One air line has to feed four soft fingers equally. This part splits it, clamped between a cross-shaped plate below and a collar 12 mm above.
- Through its middle goes a 17.96 mm bush with O-rings centred 2.1 and 9.9 mm above the plate; they seal in an 18 mm bore.
- Four M3 screws pass through on a radius of 13.5 mm, in line with the plate's arms.
- Five M5 fittings with 5 mm studs and 9 mm sealing shoulders: one inlet, four outlets. Outlet bodies are 8 mm across. The inlet's body is 10.5 mm across and sits on an extension 12 mm long, with a neck of 8 mm.
- Keep clear for a key from above, 4 mm over the corners of its blade: screws 5 mm either side of each arm's centreline, from 23.5 mm out. Their heads start 20 mm out.
- Keep clear for a 6 mm driver: four points at 45° between the arms, on a radius of 25 mm.
- Pressure: −80 to +120 kPa.

The bush fills the middle, so the ports meet in a ring channel round it: 21 mm in diameter and 4.5 mm wide, between the two O-rings. The channel's edges are chamfered so that the upper O-ring isn't cut as it passes them.

The angle of the ports is the real choice. At 45° a fitting covers the driver's path, and over an arm it covers the keys. At 27° off the arms an 8 mm body leaves 3.7 mm to the driver's centre and 2.2 mm to the nearest key's, enough for both blades. The inlet takes the same angle on the other side of one arm, and its extension carries the wide body out clear of both blades.

The block is 39 mm across, just inside the screw heads, with a flat under each shoulder. It is milled and bored from 6061 plate, and the ports are then drilled and tapped in a jig. About 2 mm of wall remains between a port's thread and the nearest M3 hole.

The model, in build123d:

```python
"""Air block."""

import math
from build123d import *

PITCH = {2.5: 0.45, 3: 0.5, 4: 0.7, 5: 0.8, 6: 1.0}  # ISO metric coarse
LEAD_IN = 0.5  # chamfer at both ends of the bore
EDGE = 0.4  # chamfer on the channel's edges
PORT = 5
PORT_TAP = 6.2
FINGERS = 4
TIE_R = 13.5
TIE_HOLE = 3.2
AIR_D, AIR_AF, AIR_H = 39, 37.5, 12
RING_D, RING_W = 21, 4.5  # the channel round the bush that joins all five ports
PORT_ANGLE = 27  # off the arms: each fitting leaves room for a 4 mm blade to the screws in the arm on one side, and a 6 mm blade between the arms on the other
INLET_ANGLE = 180 + PORT_ANGLE
OUTLET_ANGLES = [90 * k - PORT_ANGLE for k in range(FINGERS)]
BUSH_SEAT = 18
UP = (Align.CENTER, Align.CENTER, Align.MIN)
DOWN = (Align.CENTER, Align.CENTER, Align.MAX)
SIDES = (1, -1)


def polar(radius, angle):
    return radius * math.cos(math.radians(angle)), radius * math.sin(math.radians(angle))


def facing(point, normal):
    """The place on a face at point, with z along its outward normal."""
    return Plane(origin=point, z_dir=normal).location


def drill(d, depth):
    """A drilled hole with its 118 degree point, at the current locations."""
    point = d / 2 / math.tan(math.radians(59))
    Cylinder(d / 2, depth, align=DOWN, mode=Mode.SUBTRACT)
    with Locations((0, 0, -depth)):
        Cone(0, d / 2, point, align=DOWN, mode=Mode.SUBTRACT)


def tap(d, depth, drilled, pitch=None):
    """A tapped hole at the current locations."""
    drill(d - (pitch or PITCH[d]), drilled)
    Cylinder(d / 2, depth, align=DOWN, mode=Mode.SUBTRACT)


def sink(d, depth):
    """A flat-bottomed hole at the current locations."""
    Cylinder(d / 2, depth, align=DOWN, mode=Mode.SUBTRACT)


def lead_in(d, size=LEAD_IN):
    """The chamfer on a hole's mouth at the current locations."""
    Cone(d / 2, d / 2 + size, size, align=DOWN, mode=Mode.SUBTRACT)


TIES = [polar(TIE_R, 90 * k) for k in range(4)]
AIR_PORTS = {a: ((*polar(AIR_AF / 2, a), AIR_H / 2), (*polar(1, a), 0)) for a in (INLET_ANGLE, *OUTLET_ANGLES)}

with BuildPart() as block:
    Cylinder(AIR_D / 2, AIR_H, align=UP)
    # A flat under each fitting
    with Locations([facing(*port) for port in AIR_PORTS.values()]):
        Box(AIR_D, AIR_D, AIR_D - AIR_AF, align=UP, mode=Mode.SUBTRACT)
    with Locations(facing((0, 0, AIR_H), (0, 0, 1)), facing((0, 0, 0), (0, 0, -1))):
        sink(BUSH_SEAT, AIR_H)
        lead_in(BUSH_SEAT)
    with Locations((0, 0, (AIR_H + RING_W) / 2)):
        sink(RING_D, RING_W)
    # The upper O-ring passes both edges of the channel
    with Locations([facing((0, 0, (AIR_H - s * RING_W) / 2), (0, 0, s)) for s in SIDES]):
        lead_in(BUSH_SEAT, EDGE)
    with Locations([(x, y, AIR_H) for x, y in TIES]):
        sink(TIE_HOLE, AIR_H)
    with Locations([facing(*port) for port in AIR_PORTS.values()]):
        tap(PORT, PORT_TAP, (AIR_AF - BUSH_SEAT) / 2)

result = block.part
```
